- Outlet at the lowest point of a drone's 16 L spray tank.
- Datum: the tank's flat underside; heights count downward from it.
- Tank: HDPE, 3 mm thick, with a sawn round hole of at least 39.9 mm. The joint must stay tight for the tank's life.
- A screw cap closes the neck: inside thread 44 mm, pitch 3 mm. When shut, its skirt reaches 17.3 mm back over the neck from the neck's end.
- A flat gasket, 32 x 40 mm and 2 mm thick, lies between the neck's end and the cap.
- The cap carries a suction filter, 26 mm across, which passes up through the neck, and a hose that tugs at it.
- Farm chemicals; about 0.03 bar; opened for cleaning after each job.
- 3,000 a year.

A joint for life in HDPE means welding, and only HDPE welds well to it. So the neck is HDPE and round, and is spun on the tank until the faces melt. A 50 mm flange, 2.5 mm thick, gives the weld its area; a 3 mm spigot in the sawn hole keeps it centred.

The neck is 22 mm high. The cap's skirt then stops 2.2 mm short of the flange, so the gasket closes before anything else touches. The bore is 35 mm at the mouth, 9 mm more than the filter, and the end face still backs the gasket over a ring 2.5 mm wide.

The thread is 14.5 mm long, nearly five turns, which holds against the hose. It is turned after moulding: at 3,000 a year a split or unscrewing tool isn't worth its price. A 5 mm relief next to the flange lets the threading tool run out.

The part in CadQuery (millimetres):

```python
"""Sump neck."""

import cadquery as cq

TANK_WALL = 3
SUMP_D = 44
SUMP_H = 22
NECK_WALL = 4.5
NECK_STEP = 2
NECK_FLANGE = 2.5
NECK_RELIEF = 5

r = SUMP_D / 2
seat = [
    (r - NECK_STEP, NECK_FLANGE),
    (r - NECK_STEP, NECK_FLANGE + NECK_RELIEF),
    (r, NECK_FLANGE + NECK_RELIEF),
    (r, SUMP_H),
]
neck = (
    cq.Workplane("XZ")
    .polyline([
        (r - NECK_WALL, SUMP_H),
        (r - NECK_WALL + 0.5, -TANK_WALL),
        (r - NECK_STEP - 0.2, -TANK_WALL),
        (r - NECK_STEP - 0.1, 0),
        (r + 3, 0),
        (r + 2.9, NECK_FLANGE),
        *seat,
    ])
    .close()
    .revolve(360, (0, 0, 0), (0, 1, 0))
)

result = neck
```
